- The bar of a carrying handle at one end of a pipe crawler's detector carriage.
- It fits between two upright plates whose inner faces are 110.6 mm apart.
- Each upright is 7.94 mm thick and has two M4 clearance holes, one above the other, 5.5 mm above and below the bar's centre.
- The uprights' upper ends leave about 24 mm of height and 16 mm of width for it.
- Load: 400 N upward, taken in one gloved hand.
- Rain and frost, down to -30 °C.
- Quantity: 30 a year.

The two screws at each end want a bar taller than it is wide, and so does the upward load. I choose 6061 flat bar of 12.7 × 22.2 mm, standing on edge. The M4 threads, 11 mm apart, then keep 5.6 mm from their centres to the top and bottom faces.

With all 400 N at mid-span and the ends free to turn, bending is 400 × 110.6 / 4 = 11.1 N m. Over 1045 mm³ that is 11 MPa, so grip and threads set the section, not strength.

The bar needs only sawing to length and drilling in a jig. Each end has two M4 threads 10 mm deep; a 16 mm screw reaches 8 mm into them. Two screws an end also stop the bar from turning in the hand. The long edges are rounded to 1.5 mm, and tumbling and anodising finish it.

The model, in OpenSCAD:

```openscad
// Right handle bar.

$fn = 96;

COVER_Y = 55;
RIGHT_T = 7.94;
RIGHT_BAR = [12.7, 22.225];
RIGHT_BAR_R = 1.5;
POINT = 0.3;  // height of a drill's point over its diameter

UPRIGHT_Y = COVER_Y + 0.3 + RIGHT_T / 2;
RIGHT_BAR_SCREWS = [-5.5, 5.5];
RIGHT_BAR_HALF = UPRIGHT_Y - RIGHT_T / 2;

eps = 0.01;

// A blind tapped hole from the origin up along z, with its core drilled deeper.
module tapped(size, depth, pitch) {
    r = size / 2;
    core = (size - pitch) / 2;
    drilled_depth = depth + 3 * pitch;
    rotate_extrude()
        polygon([
            [0, -eps],
            [r, -eps],
            [r, depth],
            [core, depth],
            [core, drilled_depth],
            [0, drilled_depth + 2 * POINT * core]
        ]);
}

module right_handle_bar() {
    difference() {
        rotate([90, 0, 0])
            linear_extrude(2 * RIGHT_BAR_HALF, center = true)
                offset(r = RIGHT_BAR_R)
                    square([RIGHT_BAR[0] - 2 * RIGHT_BAR_R, RIGHT_BAR[1] - 2 * RIGHT_BAR_R], center = true);

        for (s = [-1, 1], z = RIGHT_BAR_SCREWS)
            translate([0, s * RIGHT_BAR_HALF, z])
                rotate([s * 90, 0, 0])
                    tapped(4, 10, 0.7);
    }
}

right_handle_bar();
```
